In a tendon-driven robotic hand, a pulling cord runs inside a coiled steel conduit that must end firmly in a link just before the joint. A small insert is wanted to take that end.
- Conduit: 1.8 mm outside, ground square. Its 1.4 mm liner, with the cord in it, runs straight on.
- Thrust along the conduit: up to 275 N where the surrounding link is aluminium, 195 N where it is acetal.
- The link offers a round hole square to the conduit, 3.05 mm in aluminium and 2.9 to 2.95 mm in acetal, with a way for the liner up to 1.6 mm wide in front.
- Available depth along that hole: 3.5 mm.
- One insert serves both link materials; it must not creep or let the coil dig in.
- 280 a year, dry indoor use.

The coil's end is a thin ring: between 1.8 and 1.5 mm it has only 0.78 mm², so 275 N presses with about 350 MPa. Acetal can't bear that, and alloy steel can. The insert is therefore a 42CrMo4 barrel that takes the ring on a flat shoulder and hands the force to the link over a larger wall.

It is 3 mm thick, to bond into the aluminium hole and press into the acetal one, and 3.4 long. Less the liner's way, its wall bears on about 7.8 mm²: 25 MPa in acetal at 195 N.

A stepped hole crosses it: 1.9 mm for 1.5 deep, then 1.5 mm for the liner. That puts the shoulder at the barrel's middle, with 1.5 mm of steel in front, 1.2 mm at the ring's sides where the barrel rounds off, and 0.75 mm above and below the conduit.

Ground bar gives the outside diameter without further work. The bar's end is faced, cross-drilled in V-blocks and parted off. The 1.9 mm bore is finished with a flat-ended cutter before parting, as a drill's point would leave a cone for a shoulder.

The part in build123d (millimetres):

```python
"""Conduit seat. Takes one coil's thrust on a flat steel shoulder, and spreads it over the wall of its hole"""

from build123d import *

CONDUIT_D = 1.8
LINER_HOLE_D = 1.5
STOP_SEAT_D, STOP_SEAT_DEPTH = CONDUIT_D + 0.1, 1.5  # a conduit's coil is ground square and bonded in on this flat shoulder, and its liner runs on
SEAT_D = 3
SEAT_L = 3.4
CUT = Mode.SUBTRACT


def bore(at, way, d, depth, mode=CUT):
    add(Solid.make_cylinder(d / 2, depth, Plane(origin=tuple(at)[:3], z_dir=way)), mode=mode)


X = Vector(1, 0, 0)


def stepped_hole(at, length, depth=STOP_SEAT_DEPTH):
    """Along x: a conduit's seat, and the hole through which its liner runs on."""
    bore(at, X, LINER_HOLE_D, length)
    bore(at, X, STOP_SEAT_D, depth)


with BuildPart() as barrel:
    Cylinder(SEAT_D / 2, SEAT_L, rotation=(0, 0, 90))
    stepped_hole((-SEAT_D / 2, 0, 0), SEAT_D)

result = barrel.part
```
